Rear half of a wheel actuator's housing, 100 a year. Origin: output axis at the mounting face; y points to the connector block.

- Mounting plate, reaching up to y = 23.5: four M5 screws at (±25, ±12), 8 mm deep. Tilt up to 36 N m.
- Front half: meets at z = 18, 73 mm wide, ending at y = 64.5; six M2.5 screws near the edge, and 2.5 mm dowels at (±27.5, 55), standing 4 mm out of it.
- Gear shafts: bearings 7 x 3 mm at (−2.45, 35.23) and 9 x 4 mm at (11.13, 45.46); bush 9 mm across, 3 mm deep, at (18.02, 28.83). Their seats open at z = 5.3. The bush takes up to 400 N in a blow.
- Output: an 18 mm tail with a 24 x 3 mm lip seal, also from z = 5.3.
- Connector block: two M2.5 screws in the end face, x = ±26, z = 9.7.

Gears fill the rest. Dusty rooms; grease stays in.

The gear centres decide this part. At 100 a year I mill it from 6061 billet and cut all bearing seats and dowel holes in one set-up, so their spacing comes from the machine and not from reclamping. The bores are 0.01 mm under the bearings for a light press. The dowel holes are 0.02 mm over, so that the halves come apart.

Walls and floor are 2.2 mm. Where load enters, metal stays: bosses 10 mm high hold the M5 threads, and each is tied to the wall. At 36 N m the lower screws pull about 460 N each, little for 8 mm of thread.

The bearings stand in bosses with at least 1.4 mm of wall. Behind each seat a narrower relief, 0.3 mm deeper, keeps the shaft's end free; 1 mm of floor remains under the deepest. The tail leaves through an 18.6 mm hole behind the lip seal. Pocket corners have a 3.2 mm radius for a 6 mm cutter. The shell is anodised with its bearing seats and dowel holes plugged: a film of 0.01 mm grows inward by half its thickness all round, which would double the bearings' press and halve the dowels' play.

CAD program (CadQuery, mm):

```python
"""Back shell."""

import math
import cadquery as cq

CLEAR = {2: 2.2, 2.5: 2.7, 3: 3.4, 5: 5.5, 6: 6.6}  # clearance holes by thread
MOUNT_HOLES, MOUNT_BOSS = [(x, y) for x in (-25, 25) for y in (-12, 12)], (4.5, 10)
ACT_R, ACT_TOP, ACT_T, FLANK_R = 36.5, 64.5, 46, 465
EDGE_R, CREASE_R, BACK_BEVEL, SLOPE_Y, SLOPE_Z = 3, 4, 5, 41, 38
SEAM = 18
WALL = 2.2
POCKET_R = 3.2
CASE_SCREWS = [(s * x, y) for x, y in ((30.3, 48), (33, 15), (16.5, -28.6)) for s in (-1, 1)]
CASE_NOTCH = 5.4
CASE_SEAT = 8
BACK_BOSS = 4.3
CORNER_BLOCK, CASE_DOWELS, DOWEL_D = (23.2, 52), ((-27.5, 55), (27.5, 55)), 2.5
BLOCK_TAP = 6.5
DOWEL_DEPTH = 5
LEAD_IN, RELIEF = 0.3, 0.3
BLOCK_Z = 21
BLOCK_SCREWS = [(x, y) for x in (-26, 26) for y in (-11.3, 11.3)]
STAGES = ((0.5, 12, 50), (0.5, 12, 56), (0.6, 15, 45), (0.8, 15, 70))  # module, teeth of the pinion, teeth of the gear
MESH_ANGLES = (143, 217, 112.5, 58)  # direction from each gear to its pinion
SHAFTS = {1: ("683", 3.8, 4.5), 2: ("684", 5, 6), 3: ("bush", 6.5, 7)}  # bearing, shank, seat of the gear
BALL_BEARINGS = {"683": (3, 7, 3, 4.3), "684": (4, 9, 4, 5.6)}  # bore, outside, width, inner ring
BUSH, BUSH_FLANGE = (5, 9, 5), (13, 2)  # sintered; 130 N and 5 MPa at the peak torque of 7 N m, 400 N and 16 MPa when a blow makes the tyre slip at 21 N m
BEARING_PRESS = 0.01
DOWEL_SLIP = 0.02
BEARING_BOSS_Z, BEARING_WALL = 5.3, 1.4
HUB_TAIL = 18
TAIL_SEAL = (24, 3)
TAIL_HOLE = HUB_TAIL + 0.6


def polar(r, angle, about=(0, 0)):
    return about[0] + r * math.cos(math.radians(angle)), about[1] + r * math.sin(math.radians(angle))


def shaft_centres():
    """Motor, first, second and third shaft, and the output."""
    centres = [(0, 0)]
    for (module, pinion, gear), angle in zip(STAGES[::-1], MESH_ANGLES[::-1]):
        centres = [polar(module * (pinion + gear) / 2, angle, centres[0])] + centres
    return centres


CENTRES = shaft_centres()


def discs(points, d, height, z=0):
    return cq.Workplane(origin=(0, 0, z)).pushPoints(points).circle(d / 2).extrude(height)


def housing_outline(inset=0):
    r, top, flank = ACT_R - inset, ACT_TOP - inset, FLANK_R - inset
    half, middle = (ACT_R - FLANK_R + math.sqrt(flank ** 2 - y ** 2) for y in (top, top / 2))
    return (
        cq.Workplane()
        .moveTo(-r, 0)
        .threePointArc((0, -r), (r, 0))
        .threePointArc((middle, top / 2), (half, top))
        .lineTo(-half, top)
        .threePointArc((-middle, top / 2), (-r, 0))
        .close()
    )


def housing_body():
    """The outside of both shells: round at the output, bevelled towards the connector block, all edges blended."""
    side = (
        cq.Workplane("YZ")
        .polyline([(-2 * ACT_R, 0), (ACT_TOP - BACK_BEVEL, 0), (ACT_TOP, BACK_BEVEL), (ACT_TOP, SLOPE_Z), (SLOPE_Y, ACT_T), (-2 * ACT_R, ACT_T)])
        .close()
        .extrude(2 * ACT_R, both=True)
        .edges("|X")
        .fillet(CREASE_R)
    )
    return (
        housing_outline()
        .extrude(ACT_T)
        .intersect(side)
        .edges("not |X")
        .filter(lambda e: abs(e.Center().y) > 1)  # not where the flanks run into the round end
        .fillet(EDGE_R)
    )


def pocket(z, *standing):
    """The room in a shell at one depth: the walls' inside, less what stands in it, with corners for the cutter."""
    corners = (
        cq.Workplane()
        .pushPoints([(s * (CORNER_BLOCK[0] + 10), CORNER_BLOCK[1] + 10) for s in (-1, 1)])
        .rect(20, 20)
        .extrude(SEAM)
        .edges("|Z")
        .fillet(2.5)
    )
    room = housing_outline(WALL).extrude(SEAM).cut(corners)
    for solid in standing:
        room = room.cut(solid)
    return (
        room.faces(">Z")
        .wires()
        .toPending()
        .offset2D(-POCKET_R)
        .offset2D(POCKET_R)
        .extrude(SEAM, combine=False)
        .translate((0, 0, z - SEAM))
    )


def tied_bosses(points, r, height):
    """Bosses, each tied outward to the wall."""
    places = [
        cq.Location((x, y, 0), (0, 0, 1), math.degrees(math.atan2(min(y, 0), x))) * cq.Location((10, 0, 0))
        for x, y in points
    ]
    return cq.Workplane().pushPoints(places).slot2D(20 + 2 * r, 2 * r).extrude(height)


def beyond(y):
    return cq.Workplane(origin=(0, y, 0)).box(2 * ACT_TOP, ACT_TOP, SEAM, centered=(True, False, False))


def bearing_seats():
    """(centre, bore, depth, relief behind the shaft's end) for each gear shaft; the bores are N7."""
    sizes = {name: size[1:3] for name, size in BALL_BEARINGS.items()} | {"bush": (BUSH[1], BUSH[2] - BUSH_FLANGE[1])}
    return [(CENTRES[k], outside - BEARING_PRESS, depth, outside - 2) for k, (name, _, _) in SHAFTS.items() for outside, depth in [sizes[name]]]


def back_pockets():
    """The rooms in the back shell, each on its floor, from the seam down."""
    bosses, mounts = tied_bosses(CASE_SCREWS, BACK_BOSS, SEAM), tied_bosses(MOUNT_HOLES, MOUNT_BOSS[0], SEAM)
    deepest = pocket(WALL, bosses, mounts, beyond(ACT_TOP - BACK_BEVEL - 2))
    for centre, outside, _, _ in bearing_seats():
        deepest = deepest.cut(discs([centre], outside + 2 * BEARING_WALL, 2 * SEAM))
    deepest = deepest.cut(discs([(0, 0)], TAIL_SEAL[0] + 2 * BEARING_WALL, 2 * SEAM))
    return [pocket(MOUNT_BOSS[1], bosses), pocket(BEARING_BOSS_Z, bosses, mounts), deepest]


def seat(centre, bore, depth, relief, relief_depth):
    """A stepped bore with a lead-in, down from the top of the bearing bosses."""
    bottom = -depth - relief_depth
    return (
        cq.Workplane("XZ", origin=(*centre, BEARING_BOSS_Z))
        .polyline([
            (0, 0),
            (bore / 2 + LEAD_IN, 0),
            (bore / 2, -LEAD_IN),
            (bore / 2, -depth),
            (relief / 2, -depth),
            (relief / 2, bottom),
            (0, bottom),
        ])
        .close()
        .revolve(360, (0, 0, 0), (0, 1, 0))
    )


shell = housing_body().cut(
    cq.Workplane(origin=(0, 0, SEAM)).box(4 * ACT_TOP, 4 * ACT_TOP, ACT_T, centered=(True, True, False))
)
for room in back_pockets():
    shell = shell.cut(room)
for centre, outside, width, relief in bearing_seats():
    shell = shell.cut(seat(centre, outside, width, relief, RELIEF))

# The connector block's screws that fall in this shell: (x, z)
block_taps = [(x, BLOCK_Z - y) for x, y in BLOCK_SCREWS if BLOCK_Z - y <= SEAM]

shell = (
    shell.cut(tied_bosses(CASE_SCREWS, CASE_NOTCH / 2, CASE_SEAT))
    .cut(discs(CASE_SCREWS, CLEAR[2.5], SEAM))
    .cut(discs(MOUNT_HOLES, 5, SEAM))
    .cut(seat((0, 0), *TAIL_SEAL, TAIL_HOLE, BEARING_BOSS_Z - TAIL_SEAL[1]))  # the lip seal's seat
    .cut(discs(CASE_DOWELS, DOWEL_D + DOWEL_SLIP, -DOWEL_DEPTH, SEAM))
    .cut(cq.Workplane("XZ", origin=(0, ACT_TOP, 0)).pushPoints(block_taps).circle(2.5 / 2).extrude(BLOCK_TAP))
)

result = shell
```
